Each of a drone's four lift motors must be fixed to the end of a tubular arm. The origin is where the motor's axis crosses the arm's. The tube is 29.8 mm outside, ends 37 mm from the motor's axis and is cross-drilled 3.1 mm, parallel to that axis, at 56 mm. The motor's face lies 9 mm above the arm's axis; it takes four M3 screws on a 25 mm circle, and a 9.4 mm retaining ring stands slightly proud at its centre. Two 4.4 mm power leads and a signal lead come out of the tube. A housing below is held by one M3 bolt 24 mm beyond the motor's axis. Thrust reaches 65 N and torque 2.2 N m, outdoors. The yearly need is 480.

The tube wants a round, close socket and the motor a flat seat parallel to the tube. I turn the socket from 6061-T6 bar and mill the front into a platform, so both faces refer to one axis. A bent bracket would need a separate clamp.

The socket is 34 mm outside, 30 mm inside and 29 mm deep, for a 0.1 mm bond line. Two 3 mm pins through mount and tube fix the motor's angle about the arm. A 14 mm port in the end wall passes the leads.

The platform is 5 mm thick and at least 28 mm wide at its root, 33 mm from the thrust. Where the port nicks its underside it sees about 65 x 33 / 100 = 21 MPa, far below what the alloy bears.

Countersinks from below keep the motor's screws flush, a 10 mm hole clears the ring, and an M3 thread takes the housing's bolt.

CAD program (OpenSCAD, mm):

```openscad
// Motor mount. A turned socket for the arm, milled to a platform for the motor.

$fn = 96;

eps = 0.01;
BOND = 0.1;
ARM_D = 30;
MOUNT_PIN = [3, 8];  // two pins through mount and arm set the rotor's lean
MOUNT_PIN_Y = -56;
MOUNT_D = 34;
MOUNT_BACK = -66;
MOUNT_FLOOR = -37;
MOUNT_WALL = -33;
MOUNT_FRONT = 30;
MOUNT_PORT = 14;
PLATFORM = [4, 9];  // underside and top
POD_SCREW_Y = 24;
LIFT_CIRCLE = 25;  // four M3 on a 25 circle

module block(x0, x1, y0, y1, z0, z1) {
    translate([x0, y0, z0])
        cube([x1 - x0, y1 - y0, z1 - z0]);
}

module at_motor_screws(circle_d) {
    for (a = [45, 135, 225, 315])
        translate([circle_d / 2 * cos(a), circle_d / 2 * sin(a), 0])
            children();
}

// Opens upwards from a countersunk underside at z = 0.
module countersunk_hole(r, sink_r, depth) {
    translate([0, 0, -eps]) {
        cylinder(h = depth + eps, r = r);
        cylinder(h = sink_r + eps, r1 = sink_r + eps, r2 = 0);
    }
}

port = MOUNT_PORT / 2;

module turned_socket() {
    rotate([-90, 0, 0])
        rotate_extrude()
            polygon([
                [ARM_D / 2 + 0.5, MOUNT_BACK],
                [MOUNT_D / 2, MOUNT_BACK],
                [MOUNT_D / 2, MOUNT_FRONT],
                [0, MOUNT_FRONT],
                [0, MOUNT_WALL + 1],
                [port, MOUNT_WALL + 1],
                [port, MOUNT_FLOOR],
                [ARM_D / 2, MOUNT_FLOOR],
                [ARM_D / 2, MOUNT_BACK + 0.5]
            ]);
}

module mount() {
    difference() {
        turned_socket();
        block(-20, 20, MOUNT_WALL, 40, PLATFORM[1], 20);
        block(-20, 20, MOUNT_WALL, 40, -20, PLATFORM[0]);
        translate([0, 0, PLATFORM[0]])
            at_motor_screws(LIFT_CIRCLE)
                countersunk_hole(1.7, 3.36, 10);
        translate([0, 0, PLATFORM[1] - 10])
            cylinder(h = 10 + eps, r = 5);  // room for the shaft's circlip
        translate([0, POD_SCREW_Y, PLATFORM[1] - 10])
            cylinder(h = 10 + eps, r = 1.5);
        translate([0, MOUNT_PIN_Y, 0])
            cylinder(h = MOUNT_D + 2, d = MOUNT_PIN[0] + BOND, center = true);
    }
}

mount();
```
